Needed: 400 a year of the bush that receives a guide pillar when an injection mould closes.

- It sits in a steel plate 110 mm thick, in a 48 H7 bore. On the platen side the bore opens into a recess 56 mm wide and 8.1 mm deep.
- The machine's platen lies flat on that side. The other side is the parting face, and nothing may stand proud of either.
- The pillar is 34.94 mm, hardened to 60 HRC, with a tapered tip. It enters from the parting face at up to 300 mm/s and leaves again every cycle.
- Play once fitted is 0.02 to 0.05 mm.
- Side load is up to 0.75 kN. Grease is renewed each shift.
- A worn bush must be replaceable without re-boring the plate.

The pillar is hardened bearing steel and enters thousands of times, so the bush matches it: 100Cr6, turned, hardened to 60 HRC, then ground in the bore and on the seat.

The outside is 48.025 mm, a light press in an H7 bore that still lets the bush be pushed out from the parting side. At its tightest, pressing closes the bore by about 0.018 mm. A plain 35.00 mm bore would then leave 0.042 mm of play. But in the widest H7 seat, 48.025 mm, nothing closes and the play would stay at 0.06 mm, 0.01 mm over the limit. So the bore is drawn at 34.985 mm and ground to 34.98 to 34.99 mm, which leaves 0.022 to 0.05 mm across the H7 range. In a looser seat the play must still be measured.

A 54 × 8 mm collar in the recess stops a leaving pillar from dragging the bush out. The platen backs it when the pillar enters. A 1 mm groove under the collar gives the wheel run-out and lets the collar seat flat.

The length of 109 mm uses nearly the whole plate, and the bush stops 0.9 mm short of the parting face. Chamfers of 1 mm guide the tip in.

CAD program (CadQuery, mm):

```python
"""Guide bush."""

import cadquery as cq

PRESS = {16: 0.034, 25: 0.041,  # added to the seat's diameter; these two are H7/r6, for other parts of the mould
         35: 0.021, 48: 0.025}  # H7/m6, so that worn pieces can be changed; a plate or platen backs each head
BREAK, GROOVE_R = 1, 1
BORE_D = 34.985  # ground to 34.98 to 34.99 before pressing, for a 34.94 pillar
HEAD_H = 8
BUSH_D = 48
BUSH_L = 109
BUSH_COLLAR = 54


def ring_groove(d, z):
    return (
        cq.Workplane("XZ")
        .moveTo(d - GROOVE_R, z)
        .slot2D(d, 2 * GROOVE_R)
        .revolve(360, (0, 0, 0), (0, 1, 0))
    )


result = (
    cq.Workplane("XY")
    .circle(BUSH_COLLAR / 2)
    .extrude(HEAD_H)
    .union(cq.Workplane("XY").circle((BUSH_D + PRESS[BUSH_D]) / 2).extrude(BUSH_L))
    .cut(ring_groove(BUSH_D, HEAD_H + GROOVE_R))
    .faces(">Z")
    .workplane(origin=(0, 0, BUSH_L))
    .hole(BORE_D)
    .faces("<Z or >Z")
    .edges()
    .chamfer(BREAK)
)
```
